The elbow of a robot arm turns on two thin ball bearings, 40 × 52 × 7 mm, matched as a pair for a light preload. Design the ring that separates their inner rings.

- A separate ring of the same length separates the outer rings. It is 48 mm in bore.
- The payload tilts the joint with 3.5 N m.
- The housing allows up to 7 mm between the bearings.
- The shaft is 40 mm in diameter. The bearings' inner rings are about 43.8 mm outside.
- Six M3 screws clamp the inner rings and this part together, with up to 6 kN.
- The preload must survive: a few thousandths of a millimetre of difference between the two rings would change it.
- Clean air, no later adjustment. Two per robot, 600 a year.

Distance between the bearings is what resists tilt. Touching, their centres are 7 mm apart, and 3.5 N m loads each with 500 N. A 6 mm ring makes it 13 mm and 270 N, and stays within the 7 mm allowed.

Its length alone matters less than its match with the outer ring. I turn both from 304 tube with 0.1 mm left on each face, then grind the two in one loading, so that they come out equal within 0.002 mm. From then on they stay a pair. Holding each to an absolute length that fine would cost more and give nothing extra.

The bore is 40.1 mm, which slides over the shaft without locating on it. The outside is 44 mm: it backs the inner ring fully and clears the outer spacer by 2 mm all round. On that section 6 kN is about 23 MPa. Stainless is passivated and needs no plating that would alter the ground faces.

The part in FreeCAD (millimetres):

```python
"""Inner spacer."""

import FreeCAD as App
import Part
from FreeCAD import Vector

ELBOW_BEARING = (40, 52, 7)
ELBOW_SPACER = 6
SHOULDER_STEP = 4


def make_sleeve(bore, outer, length):
    sleeve = Part.makeCylinder(outer / 2, length)
    return sleeve.cut(Part.makeCylinder(bore / 2, length))


result = make_sleeve(ELBOW_BEARING[0] + 0.1, ELBOW_BEARING[0] + SHOULDER_STEP, ELBOW_SPACER)
Part.show(result)
```
